- Keeps stray light and dust off two line cameras and a light bar above a food belt; staff lift it off for cleaning.
- Datum: the middle of the scanner, 103 mm above the belt. Products up to 45 mm high pass below.
- End plates stand 1,467 mm apart, 180 mm wide, their tops 283 mm up with 25 mm corner radii.
- A camera bar, 40 mm wide, runs between them. Its top lies at 281.5 mm and its centre 45 mm toward the cell. It has M5 threads 600 mm either side of the middle.
- The light bar gives off 60 W and lies 17 to 47 mm up. The cameras give off 8 W each.
- A lifting knob with an M6 thread goes on the cell side.
- Wiped down daily. Quantity: 100 a year.

Daily wiping over food speaks for bare stainless steel, with no paint to chip. Two sheets of 1.5 mm 304, each folded once, form roof and both long sides; a weld along the middle of the roof, ground flush, joins them, and the end plates close the rest. One sheet folded twice can't be made on an ordinary press brake: the sides are 283 mm high and the roof is only 180 mm wide, so at the second fold the first side would reach 103 mm past the punch, and strikes it. The folds have the plates' 25 mm outer radius, which takes a radius tool.

The sheet's thickness puts the roof exactly on the camera bar, where two M5 screws hold it. The hood weighs about 12 kg. The one knob sits 648 mm from the middle and can't lift that level, and a tilted hood jams between the end plates. So two people must lift it by the lower edges of the long sides. Left sharp, the 1.5 mm sheet can cut hands there, so these edges are rounded to 0.5 mm inside and out.

Four slots of 320 × 10 mm in each long side, 22 mm up, let air pass beside the light bar, but they lie too low to cool the cameras: warm air rises and stays under the closed roof. With the cameras' own 16 W there are 76 W, and most of this must leave through the 1.06 m² of steel. At about 3 W/m²K that makes the air inside up to 24 K warmer than the hall, and the cameras must be rated for it. A hole near one end takes a clinch nut for the knob, since 1.5 mm is too thin for an M6 thread.

The length equals the gap between the end plates, so the cut must run to the minus side.

The model, in CadQuery:

```python
"""Scanner hood."""

import cadquery as cq

SIDE_Y = (-300, 1175)
SIDE_T = 4
CONVEYOR_Y, CONVEYOR_IN = sum(SIDE_Y) / 2, SIDE_Y[1] - SIDE_Y[0] - 2 * SIDE_T
SCAN_X, SCAN_W, SCAN_Z, SCAN_TOP, SCAN_R, SCAN_T = 1212, 180, 1098, 1381, 25, 1.5
SCAN_KNOB, SCAN_SLOTS, SCAN_SLOT, SCAN_SLOT_Z = (-210, 1335), (-525, -175, 175, 525), (320, 10), 1120
BAR_AT = (1167, SCAN_TOP - SCAN_T - 20)
HOOD_SCREWS = (-600, 600)
CLEAR = {3: 3.4, 4: 4.5, 5: 5.5, 6: 6.6, 8: 9, 10: 11, 12: 13.5, 16: 17.5}
CLINCH = {4: (5.4, 7.9, 2), 5: (6.4, 8.7, 2), 6: (8.7, 11, 4)}  # hole, body, its height


def arch(width, height, r):
    """Block as long as the conveyor is wide inside, standing on z = 0, its long upper edges rounded."""
    return (
        cq.Workplane("XY")
        .box(width, CONVEYOR_IN, height, centered=(True, True, False))
        .edges("|Y and >Z")
        .fillet(r)
    )


height = SCAN_TOP - SCAN_Z
top = cq.Workplane("XY", origin=(0, 0, height))
knob = cq.Workplane("ZY", origin=(-SCAN_W / 2, SCAN_KNOB[0] - CONVEYOR_Y, SCAN_KNOB[1] - SCAN_Z))

# vents of the light bar
vents = (
    cq.Workplane("YZ")
    .pushPoints([(y, SCAN_SLOT_Z - SCAN_Z) for y in SCAN_SLOTS])
    .slot2D(*SCAN_SLOT)
    .extrude(SCAN_W, both=True)
)

hood = (
    arch(SCAN_W, height, SCAN_R)
    .cut(arch(SCAN_W - 2 * SCAN_T, height - SCAN_T, SCAN_R - SCAN_T))
    .copyWorkplane(top)
    .pushPoints([(BAR_AT[0] - SCAN_X, y) for y in HOOD_SCREWS])
    .hole(CLEAR[5], SCAN_T)
    .copyWorkplane(knob)
    .hole(CLINCH[6][0], SCAN_T)
    .cut(vents)
    .edges("|Y and <Z")
    .fillet(0.5)  # hands lift the hood by its lower edges
)

result = hood
```
